Support for a cross shaft with a bevel pinion on its right end and a belt pulley on its left; one a year.

Origin: on the shaft's axis, midway between its bearings. x forward, y left, z up.
- Bearings 10 × 26 × 8 mm with flanges 28 × 2 mm; the flanges' outer faces lie at y = ±13.
- Steel mounting plate at z = −30, with M5 clearance holes at x = ±14, y = 0, and 3 mm dowels at (−14, 7) and (14, −7), standing 7 mm proud. The plate slides up to 6 mm forward or back while the belt is set, and is then bolted down.
- An M6 strut pushes forward with 120 N against the belt's pull. Its axis passes through (−29.7, 20, 4.1) and runs rearward, 7.8° upward and 3° to the left. It is screwed in or out to set the belt, then locked by a nut.
- The pulley's flange, 27.2 mm across, starts at y = 13.5. Between x = −32 and −15 the belt leaves z = −7 to 12.5 free.

The bevels need the shaft held true.

Two bearings on one true axis call for one bore cut in a single pass, so this is a milled block of 6061-T6, 22 mm thick, with a 25.98 mm bore right through. The flanges seat on its two faces. It is 40 mm wide and 60 mm high.

Two M5 threads in the foot clamp it. Two dowels, pressed into 2.98 mm holes at opposite corners, fix where it stands.

A lug grows from the rear edge and reaches 15 mm past the left face, to where the strut arrives. It is 14 mm high, so the belt clears it above and below, and it starts 1.4 mm behind the pulley's flange. Its end is faced square to the strut for the lock nut, and tapped M6 on an angle plate.

The strut pushes 13 mm to one side of the middle of the lug's root: 1,560 / 149 = 10.5 MPa of bending. With the thrust itself, 120 / 112 = 1.1 MPa, that makes 11.5 MPa, far below the 240 MPa at which 6061-T6 yields.

The part in CadQuery (millimetres):

```python
"""Cross block. Its lug takes the thread of the belt's strut, and is faced square to it for the lock nut.

The solid's origin is on the shaft's axis, in the block's right face: x runs rearward, y up and z to the left.
"""

import math
import cadquery as cq

AXLE_X = 265
AXLE_Z = 80
REAR = -AXLE_X
RIGHT = -1
LEFT = 1
SIDES = (RIGHT, LEFT)
DRIVEN = 0.02  # a dowel's hole is reamed so much under size
LEAD_IN = 0.4  # chamfer of the dowel holes' mouths
DOWEL_D, DOWEL_L = 3, 10
BASE_Z = 44
BASE_T = 4
BASE_TOP = BASE_Z + BASE_T
WALL_IN = 24
WALL_OUT = 34
DRIVE_Z = 86
CROSS_X = 34.5
SPACER_H = 5
SUB_T = 3
SUB_Z = BASE_TOP + SPACER_H
SUB_TOP = SUB_Z + SUB_T
BLOCK_HALF = 20
BLOCK_CHAMFER = 4
BLOCK_SCREW = 14
BLOCK_DOWEL, BLOCK_DOWEL_IN = 7, DOWEL_L - SUB_T  # two dowels, corner to corner, hold the block where the bevels mesh truly
CROSS_BLOCK_Y, CROSS_BLOCK_H = (-14, 8), 60
SHIM_T = 0.5
BLOCK_BEARING_D, BLOCK_BEARING_FLANGE_T = 26, 2
BLOCK_SEAT_D = BLOCK_BEARING_D - 0.02  # N7 press fit for the outer rings
MODULE = 1.5
PULLEY_Y, PULLEY_W = CROSS_BLOCK_Y[1] + BLOCK_BEARING_FLANGE_T + SHIM_T, 13
SPUR_PINION = 14
SPUR_GEAR = 49
LAY_ANGLE = 73
LAY_DISTANCE = MODULE * (SPUR_PINION + SPUR_GEAR) / 2
LAY_DX, LAY_DZ = LAY_DISTANCE * math.cos(math.radians(LAY_ANGLE)), LAY_DISTANCE * math.sin(math.radians(LAY_ANGLE))
LAY_X, LAY_Z = REAR + LAY_DX, AXLE_Z + LAY_DZ
STRUT_THREAD = (6, 22)
STRUT_FROM = 30
STRUT_TO = 28
STRUT_LUG, STRUT_LUG_Z, STRUT_LUG_R = (15, 31.5, -4, 10), (14, 37), 6.5  # about the cross block's bore, between the belt's runs
BACK = (-1, 0, 0)
TO_LEFT = (0, 1, 0)
PITCH = {2: 0.4, 3: 0.5, 4: 0.7, 5: 0.8, 6: 1}
POINT = 0.3  # a drill's point, in diameters


def foot_hole(x, z, wall):
    """A hole up into the block's foot, turned from its wall (radius, depth)."""
    return (
        cq.Workplane("XY", origin=(x, -AXIS_H, z))
        .polyline([(0, 0), *wall])
        .close()
        .revolve(360, (0, 0, 0), (0, 1, 0))
    )


def screw_hole(x, z, screw, thread):
    """Threads are plain, at their major diameter; a blind one ends in the drill's point."""
    d = screw - PITCH[screw]
    depth = thread + 2.5 * PITCH[screw]
    return foot_hole(x, z, [(screw / 2, 0), (screw / 2, thread), (d / 2, thread), (d / 2, depth), (0, depth + POINT * d)])


def dowel_seat(x, z, engaged, tight):
    """Blind, and a little deeper than its dowel goes."""
    d = DOWEL_D - tight
    depth = engaged + 1
    return foot_hole(x, z, [(d / 2 + LEAD_IN, 0), (d / 2, LEAD_IN), (d / 2, depth), (0, depth + POINT * d)])


BELT_SPAN, BELT_Y = cq.Vector(LAY_X - CROSS_X, 0, LAY_Z - DRIVE_Z), PULLEY_Y + PULLEY_W / 2
STRUT_FRONT = cq.Vector(CROSS_X, BELT_Y, DRIVE_Z) + BELT_SPAN.normalized() * STRUT_FROM
STRUT_REAR = cq.Vector(LAY_X, (WALL_IN + WALL_OUT) / 2, LAY_Z) - BELT_SPAN.normalized() * STRUT_TO
STRUT_WAY = (STRUT_FRONT - STRUT_REAR).normalized()
AXIS_H = DRIVE_Z - SUB_TOP
BORE_CHAMFER = 0.3
CROSS_BLOCK_T = CROSS_BLOCK_Y[1] - CROSS_BLOCK_Y[0]

CROSS_BLOCK_FACE = cq.Plane((CROSS_X, CROSS_BLOCK_Y[0], DRIVE_Z), BACK, TO_LEFT)
LUG_SEAT, LUG_BEYOND = (CROSS_BLOCK_FACE.toLocalCoords(STRUT_FRONT + STRUT_WAY * s) for s in (0, 1))
LUG_PLANE = cq.Plane(origin=LUG_SEAT, normal=LUG_SEAT - LUG_BEYOND)

# About its bore, which runs along z; y is up.
block = (
    cq.Workplane("XY", origin=(0, -AXIS_H, 0))
    .box(2 * BLOCK_HALF, CROSS_BLOCK_H, CROSS_BLOCK_T, centered=(True, False, False))
    .edges("|Z and >Y")
    .chamfer(BLOCK_CHAMFER)
    .faces(">Z")
    .workplane(origin=(0, 0, 0))
    .hole(BLOCK_SEAT_D)
    .edges("%CIRCLE")
    .chamfer(BORE_CHAMFER)
)

# The lug, with its root rounded into the block's side
x0, x1, y0, y1 = STRUT_LUG
root = (
    cq.Workplane("XY", origin=(0, 0, STRUT_LUG_Z[0]))
    .moveTo(x0, -AXIS_H)
    .lineTo(BLOCK_HALF, -AXIS_H)
    .lineTo(BLOCK_HALF, y0 - STRUT_LUG_R)
    .tangentArcPoint((BLOCK_HALF + STRUT_LUG_R, y0), relative=False)
    .lineTo(x1, y0)
    .lineTo(x1, y1)
    .lineTo(BLOCK_HALF + STRUT_LUG_R, y1)
    .tangentArcPoint((BLOCK_HALF, y1 + STRUT_LUG_R), relative=False)
    .lineTo(x0, y1 + STRUT_LUG_R)
    .close()
    .extrude(CROSS_BLOCK_T - STRUT_LUG_Z[0])
)
lug = cq.Workplane("XY", origin=(x0, y0, CROSS_BLOCK_T)).box(
    x1 - x0, y1 - y0, STRUT_LUG_Z[1] - CROSS_BLOCK_T, centered=False
)
block = block.union(root).union(lug)

# The lug's face and thread, square to the strut
block = block.cut(cq.Workplane(LUG_PLANE).circle(STRUT_FROM).extrude(5))
block = block.cut(cq.Workplane(LUG_PLANE).circle(STRUT_THREAD[0] / 2).extrude(-(STRUT_FROM - STRUT_LUG[0] + 0.5)))

for way in SIDES:
    block = block.cut(screw_hole(way * BLOCK_SCREW, CROSS_BLOCK_T / 2, 5, 11))
    block = block.cut(dowel_seat(way * BLOCK_SCREW, CROSS_BLOCK_T / 2 + way * BLOCK_DOWEL, BLOCK_DOWEL_IN, DRIVEN))

result = block
```
